A gloved finger pulls this piece to release a sprung latch and then to lift the lever that the latch sits in.

- It hangs in a round eye, 7.5 mm across, through a plate 5.5 mm thick. The eye's mouths are rounded by 0.5 mm, and 1.75 mm of metal surrounds it.
- It must swing and run round freely in the eye.
- The eye is closed, and the piece is fitted after the latch is assembled. It must not come off in use.
- The latch needs about 16 N, and lifting a stiff lever up to 100 N.
- Outdoors in salt air, with nothing sharp to catch a glove.
- Two per coupling, 40,000 a year.

Since the eye is closed, the ring has to open, go in and close again. I coil it like a key ring, 2.9 close turns of 2.3 mm wire, so it winds into the eye and needs no weld. Stainless spring steel 301 springs back after being parted, though it resists salt less well than 316. Tumbling takes the sharpness off the cut ends.

Three turns side by side measure 6.9 mm, which passes the 7.5 mm eye and lets the ring run all the way round. The inside diameter of 32.7 mm takes a gloved finger.

The coil's ends are free, so its wire bends more than a closed ring would. Where three wires lie in the round eye, the outer two bear first, so at 100 N one wire can carry half the pull. Its bending moment is then 50 × 17.5 = 875 N·mm. With a section modulus of 1.19 mm³ that gives roughly 730 MPa, under half the tensile strength of such spring wire, about 1,600 MPa, so the ring springs back.

CAD program (CadQuery, mm):

```python
"""Pull ring."""

import math

import cadquery as cq

RING_R, RING_WIRE, RING_TURNS = 17.5, 2.3, 2.9
RING_PITCH = RING_WIRE + 0.01

coil = cq.Wire.makeHelix(RING_PITCH, RING_TURNS * RING_PITCH, RING_R)
coil_start = cq.Plane(
    origin=(RING_R, 0, 0),
    xDir=(1, 0, 0),
    normal=(0, 2 * math.pi * RING_R, RING_PITCH),
)
ring = cq.Workplane(coil_start).circle(RING_WIRE / 2).sweep(coil, isFrenet=True)

result = ring
```
